Cooling air enters a generator's enclosure through grilles near the roof. Behind each grille an upright steel baffle turns the air down, and engine noise comes up the same way. This lining on the baffle must soak up part of that noise.

- The baffle's flat face toward the grille is 1,716 mm long and 427 mm high. Heights count from its foot.
- The grille's slots lie between 166 and 412 mm. The grille's panel stands 273 mm from the baffle and has 25 mm of foam on it below the slots.
- Foam under the roof touches the baffle's top edge.
- The baffle stands in a rain gutter with its rim at 28 mm, 55 mm out from the baffle. Rain that blows in must end up in this gutter.
- Air flow: about 1.2 m³/s past each baffle.
- No screws through the baffle.
- For two baffles a set, 1,000 pieces a year.

Noise on its way to the grille passes this face, so the lining covers all of it above the gutter. It is a plain rectangle of foam, die cut from sheet, with a foil face against rain and an adhesive back in place of screws.

- **Length 1,716:** the whole baffle.
- **Height 397:** it begins 30 above the foot, 2 clear of the gutter's rim, and ends at the roof's foam. The foam does not stand in water, and every slot of the grille looks onto it.
- **Thickness 25:** its face lies 30 inside the gutter's rim, so water that runs down it drops into the gutter. Between this face and the panel's foam 223 stays open, and the air passes down at 1.2 / (1.716 x 0.223) = 3.1 m/s.

The model, in FreeCAD:

```python
"""Rear baffle liner.

x runs along the baffle and y up, both from the lining's middle, which lies 228.5 above the baffle's foot.
The foil face is z = 0, and the adhesive back z = 25.
"""

import FreeCAD as App
import Part
from FreeCAD import Vector

LENGTH = 2800
TANK_H, FRAME_H, WALL_H, PLENUM_H = 560, 200, 1296, 516
FRAME_TOP = TANK_H + FRAME_H
WALL_TOP = FRAME_TOP + WALL_H
PLENUM_TOP = WALL_TOP + PLENUM_H
SKIN = 2
LINER = 25
FLANGE = 45
BOW_H = 60
BOW_TOP = WALL_TOP + SKIN + BOW_H
SEAM_X = 1032
SPLITTER_FOOT = BOW_TOP + SKIN
SPLITTER_H = PLENUM_TOP - LINER - SPLITTER_FOOT
SPLITTER_SPANS = [(FLANGE + 3, SEAM_X - 4), (SEAM_X + 4, LENGTH - FLANGE - 3)]
GUTTER_H = 30
w = SPLITTER_SPANS[1][1] - SPLITTER_SPANS[1][0]
h = SPLITTER_H - GUTTER_H

result = Part.makeBox(w, h, LINER, Vector(-w / 2, -h / 2, 0))
Part.show(result)
```
